To tow a shopping basket, a hand pulls with up to 25 N across a 114 mm long grip, and this frame carries that pull down to two parallel guides with 8.2 mm bores, 162 mm apart. Measured from the frame's lower ends, the grip's axis is at 352 mm and the guides hold the frame 297 mm below the grip when it is drawn out; each end sits in an 8.1 mm socket, held by a 3 mm cross pin 4.5 mm up. The grip is moulded in place and must neither turn nor slide, the frame should be light since it hangs behind the wheels, and the shop needs 100,000 a year for damp indoor use.

Two guides and one grip suggest a U bent from a single rod. The 8.2 mm bores take an 8 mm rod. Each leg carries 12.5 N at 297 mm, so the stress is 12.5 × 297 / 50 = 74 MPa. Aluminium 6061-T6 takes that with a factor of over three, at a third of steel's weight.

The rod is bent soft, then aged and black anodised against damp and wear. The centreline radius is 16 mm, twice the rod's diameter. That leaves 130 mm of straight crossbar, so the grip's mould can shut on 8 mm of plain rod at each end.

Two 3 mm holes through the crossbar, 30 mm either side of the middle, let the grip's plastic flow through and lock it. The leg ends are cross-drilled for their pins and chamfered 0.5 mm to enter the sockets.

CAD program (CadQuery, mm):

```python
"""Bow."""

import cadquery as cq

RAIL_X = 81
ROD_D, BEND_R, LEG_L = 8, 16, 352
GRIP_D = 16
PIN_D = 3
PIN_AT = 4.5
KEY_X = 30
SIDES = (-1, 1)

path = (
    cq.Workplane("XZ")
    .moveTo(-RAIL_X, 0)
    .lineTo(-RAIL_X, LEG_L - BEND_R)
    .tangentArcPoint((-RAIL_X + BEND_R, LEG_L), relative=False)
    .lineTo(RAIL_X - BEND_R, LEG_L)
    .tangentArcPoint((RAIL_X, LEG_L - BEND_R), relative=False)
    .lineTo(RAIL_X, 0)
)

bow = (
    cq.Workplane("XY")
    .center(-RAIL_X, 0)
    .circle(ROD_D / 2)
    .sweep(path)
    .faces("<Z")
    .edges()
    .chamfer(0.5)
)

pin_holes = (
    cq.Workplane("YZ")
    .center(0, PIN_AT)
    .circle(PIN_D / 2)
    .extrude(3 * RAIL_X / 2, both=True)
)

# the grip flows through these
key_holes = (
    cq.Workplane("XZ")
    .pushPoints([(side * KEY_X, LEG_L) for side in SIDES])
    .circle(PIN_D / 2)
    .extrude(GRIP_D / 2, both=True)
)

result = bow.cut(pin_holes).cut(key_holes)
```
